The rear end of a cargo drone's body needs a weather cover that also carries the pilot's switches. Positions in mm: x aft of the aircraft's datum, y from its centre line, z above ground.

- It rests on four posts with M4 threads, tops at z 888, at x 545 and 642, y ±185.
- It covers two beams, outer faces at y ±205, top at z 848. They end at x 656 on top and x 724 at the bottom, z 768.
- A hatch, underside at z 892, laps over its front edge as far as x 568.
- Two antennas with 12 mm studs stand level at x 600, y ±182.
- Two M16 push switches sit at x 722, y ±24, pressed from behind and clear of the rotors.
- Rain, sun, 15 m/s wind and rough hands.
- 120 a year.

At 120 a year a large thin cover is cheapest thermoformed, and ASA stands sun. I use a 1.2 mm wall; the load is only wind and hands.

The top lies flat at z 889.2, on the posts and just under the hatch. Behind x 662 it slopes down at 40°, so the switches face a person standing behind the aircraft.

The rim is one plane, tilted by 30°: low at the tail, where the beam ends need cover, and rising forward to the top. Formed square to that plane, the cap is only about 70 mm deep. The end wall then leans strongly and the sides by about 5°, so it leaves the mould easily and the sheet thins little.

Edges are blended at 8 mm for the same reason. The holes are drilled after trimming: 4.5 mm for the posts' screws, 12.5 mm for the antennas and 16.5 mm for the switches.

The model, in FreeCAD:

```python
"""Tail cap. Facets and holes are given from the aircraft's datum, but the solid lies with its rim on z = 0: its origin is the aircraft's (745, 0, 762), and its z leans aft by 30 degrees."""

import FreeCAD as App
import Part
from FreeCAD import Vector

SIDES = (-1, 1)  # left, right
Z = Vector(0, 0, 1)
ARM_Z = 808
CLEAR = {2.5: 2.9, 3: 3.4, 3.5: 4, 4: 4.5, 5: 5.5, 6: 6.6, 8: 8.1}  # holes that screws pass through
BEAM_H = 80
BEAM_W = 40
BEAM_Y = 205
BEAM_TOP = ARM_Z + BEAM_H / 2
BOLT_Y = BEAM_Y - BEAM_W / 2
STANDOFF_H = 40
CAP_POST_XS = (545, 642)
PANEL_D = 16
SHELL = 1.2
TAIL_FRAME = App.Placement(Vector(745, 0, 762), App.Rotation(Vector(0, 1, 0), 30))
CAP_Z, ANTENNA_X, ANTENNA_Y, ANTENNA_STUD = BEAM_TOP + STANDOFF_H + SHELL, 600, 182, 12
TAIL_SLOPE, SWITCH_X, SWITCH_Y = ((662, 0, CAP_Z), (0.85, 0, 1)), 722, 24  # both switches stand on the slope, where no blade reaches
TAIL_FACETS = [((0, 0, CAP_Z), (0, 0, 1)), ((0, 226, 800), (0, 1, 0.1)), TAIL_SLOPE, ((748, 0, 800), (1, 0, 0.12)),
               ((700, 221, 830), (0.6, 1, 0.75)), ((440, 0, 0), (-1, 0, 0)), ((0, 0, 700), (0, 0, -1))]


def block(x, y, z):
    """A box between two values on each axis."""
    return Part.makeBox(x[1] - x[0], y[1] - y[0], z[1] - z[0], Vector(x[0], y[0], z[0]))


def faceted(facets, inset, blend, twins=SIDES):
    """The body inside all facets, its edges blended, and its skin moved in by inset."""
    body = block((-2000, 2000), (-2000, 2000), (-2000, 2000))
    for at, way in facets:
        for side in twins if way[1] else (1,):
            out = Vector(way[0], side * way[1], way[2]).normalize()
            outside = block((-5000, 5000), (-5000, 5000), (0, 10000))
            outside.Placement = App.Placement(Vector(at[0], side * at[1], at[2]) - out * blend, App.Rotation(Z, out))
            body = body.cut(outside)
    return body.Solids[0].makeOffsetShape(blend - inset, 1e-5, join=0)


def meet(facet, at, way, inset=0.0):
    """Where a line meets a facet on the right side, and the facet's direction."""
    out = Vector(*facet[1]).normalize()
    return at + way * (((Vector(*facet[0]) - at).dot(out) - inset) / way.dot(out)), out


def through_shell(seats):
    """Holes through a shell, from (point outside, direction outward, diameter)."""
    return [Part.makeCylinder(d / 2, SHELL + 5, at + out * 2, out * -1) for at, out, d in seats]


SWITCHES = [meet(TAIL_SLOPE, Vector(SWITCH_X, side * SWITCH_Y, 0), Z) for side in SIDES]  # main and arming


def tail_body(inset):
    return faceted(TAIL_FACETS, inset, 8)


seats = [(at, out, PANEL_D + 0.5) for at, out in SWITCHES]
for s in SIDES:
    seats += [(Vector(x, s * BOLT_Y, CAP_Z), Z, CLEAR[4]) for x in CAP_POST_XS]
    seats.append((Vector(ANTENNA_X, s * ANTENNA_Y, CAP_Z), Z, ANTENNA_STUD + 0.5))
TAIL_HOLES = through_shell(seats)


def make_tail_cap():
    cap = tail_body(0).cut(tail_body(SHELL))
    cap = cap.common(block((-250, 50), (-300, 300), (0, 200)).transformed(TAIL_FRAME.toMatrix()))
    for hole in TAIL_HOLES:
        cap = cap.cut(hole)
    return cap.removeSplitter().transformed(TAIL_FRAME.inverse().toMatrix())


result = make_tail_cap()
Part.show(result)
```
